- We need 800 a year of a part that gives a brittle alumina slab a strong M4 thread.
- It sits in a blind seat in the slab's back. Measured from that back, the seat is 8.2 mm across down to 6.4 mm, then narrows in a 118° cone to 3.5 mm across at 7.8 mm. A 3.5 mm well goes on to 9 mm.
- An M4 screw reaches 4.5 mm below the back and pulls outward with 375 N.
- A metal plate is clamped on the slab and must bear on ceramic only.
- It stays in for good, in a clean room at 15 to 35 °C, with isopropanol used nearby.

Alumina won't hold a cut thread well, and a press fit could crack it, so the insert is glued. Stainless 303 turns cleanly from bar and doesn't rust.

At 8 mm diameter it leaves 0.1 mm for epoxy all round. The foot has the seat's own 118° cone, so pressing the insert down centres it and sets its height. With a length of 7.5 mm the top ends 0.3 below the slab's back, clear of the plate.

The pull spreads over the straight side: 375 N / (π × 8 × 5.85 mm) is about 2.5 MPa in the glue. Two grooves, 1.1 wide and 0.4 deep, key the epoxy in case it lets go of the steel.

The hole is blind, so no epoxy can rise into the thread from below. The thread is 5.5 deep, 1.3 more than the screw uses, and the 3.3 mm core hole ends flat at 6.7, leaving a 0.8 mm floor. The tapping drill must stop with its tip at 6.7, and a flat-bottomed drill or end mill then squares the hole to that depth: a 118° point is 1 mm long, and would break through the floor if the drill's full diameter went to 6.7.

The model, in CadQuery:

```python
"""Insert. z = 0 is its foot, 7.8 mm below the slab's back; the threaded end faces up, towards that back."""

import math
import cadquery as cq

M4, M4_PITCH = 4, 0.7
INSERT_D, INSERT_L, INSERT_EDGE = 8, 7.5, 0.3
THREAD_DEPTH, CORE_DEPTH = 5.5, 6.7
RIB_Z, RIB_PITCH, GLUE_W, GLUE_DEPTH = 4.4, 2.5, 1.1, 0.4  # two grooves key the epoxy
SEAT_ANGLE = 118  # each insert's foot stands in a cone, which centres it and sets its depth
WELL_D = 3.5
SEAT_SLOPE = 1 / math.tan(math.radians(SEAT_ANGLE / 2))
FOOT_H = SEAT_SLOPE * (INSERT_D - WELL_D) / 2

body = (
    cq.Workplane("XZ")
    .polyline([
        (0, 0),
        (WELL_D / 2, 0),
        (INSERT_D / 2, FOOT_H),
        (INSERT_D / 2, INSERT_L),
        (0, INSERT_L),
    ])
    .close()
    .revolve(360, (0, 0, 0), (0, 1, 0))
    .faces(">Z").edges().chamfer(INSERT_EDGE)
)

grooves = (
    cq.Workplane("XZ")
    .pushPoints([(INSERT_D / 2, RIB_Z + side * RIB_PITCH / 2) for side in (-1, 1)])
    .rect(2 * GLUE_DEPTH, GLUE_W)
    .revolve(360, (0, 0, 0), (0, 1, 0))
)

result = (
    body.cut(grooves)
    .copyWorkplane(cq.Workplane("XY", origin=(0, 0, INSERT_L)))
    .cboreHole(M4 - M4_PITCH, M4, THREAD_DEPTH, CORE_DEPTH)  # tapped M4
)
```
